Four posts carry a car's aluminium subframe on an assembly fixture; two of them locate it, and the other two, where this part sits, must only bear weight. The post is 50 mm across and has a 16 mm bore, 26 mm deep, in its top. The subframe's flat underside lies 60 mm above the post's top, and has an 18.2 mm hole, 25 mm deep, on the same axis. The part should show the fitter where the hole is without touching its wall. At worst it carries 3.2 kN downward, and modules are set on it all day. Eighty are needed a year.

A shoulder takes the weight and a thin tip shows the way. Both are turned from C45 in one set-up, with the spigot. The body is 38 mm across and 60 mm high. Between its chamfer and the subframe's hole, about 760 mm² bear on the aluminium, so 3.2 kN gives 4.2 MPa, which will not mark it.

The tip is 14 mm in an 18.2 mm hole. With 2.1 mm free all round it does not compete with the pins that locate. It is 22 mm high, 3 mm short of the hole's end, and its upper 12 mm taper to 4 mm. Below, a 15.95 mm spigot, 22 mm long, slides into the post's bore with 0.05 mm of play. The load only presses the rest down, so it needs no grip, and a worn one lifts out by hand. Pressed in, it could not be changed without the post: with 0.03 mm of grip it would take more than 10 kN to draw, the bore is blind, and the smooth body gives a puller no hold.

The part in build123d (millimetres):

```python
"""Post rest. Only carries: its tip stands free in its hole."""

import math
from build123d import *

NEST_D = 38
NEST_H = 60
NEST_TIP_H = 22
NEST_SPIGOT = 16
REST_TIP_D = 14
FROM_FOOT = (Align.CENTER, Align.CENTER, Align.MIN)


def barrel(d, z0, z1, mode=Mode.ADD, place=Location()):
    with Locations(place * Pos(0, 0, z0)):
        Cylinder(d / 2, z1 - z0, align=FROM_FOOT, mode=mode)


def cone(d0, d1, z0, z1, mode=Mode.ADD, place=Location()):
    with Locations(place * Pos(0, 0, z0)):
        Cone(d0 / 2, d1 / 2, z1 - z0, align=FROM_FOOT, mode=mode)


def lead_in(part, size, *rims):
    """Chamfers the round edges given as (diameter, z)."""
    rounds = [e for e in part.edges().filter_by(GeomType.CIRCLE) if math.hypot(e.arc_center.X, e.arc_center.Y) < 0.01]
    chamfer([e for e in rounds for d, z in rims if abs(2 * e.radius - d) + abs(e.arc_center.Z - z) < 0.005], size)


tip = REST_TIP_D

spigot, top = NEST_SPIGOT - 0.05, NEST_H + NEST_TIP_H  # slides in the post's bore, so that a worn rest lifts out
with BuildPart() as nest:
    barrel(spigot, -22, 0)
    barrel(NEST_D, 0, NEST_H)
    barrel(tip, NEST_H, top - 12)
    cone(tip, tip - 10, top - 12, top)
    lead_in(nest, 1, (spigot, -22), (NEST_D, NEST_H))

result = nest.part
```
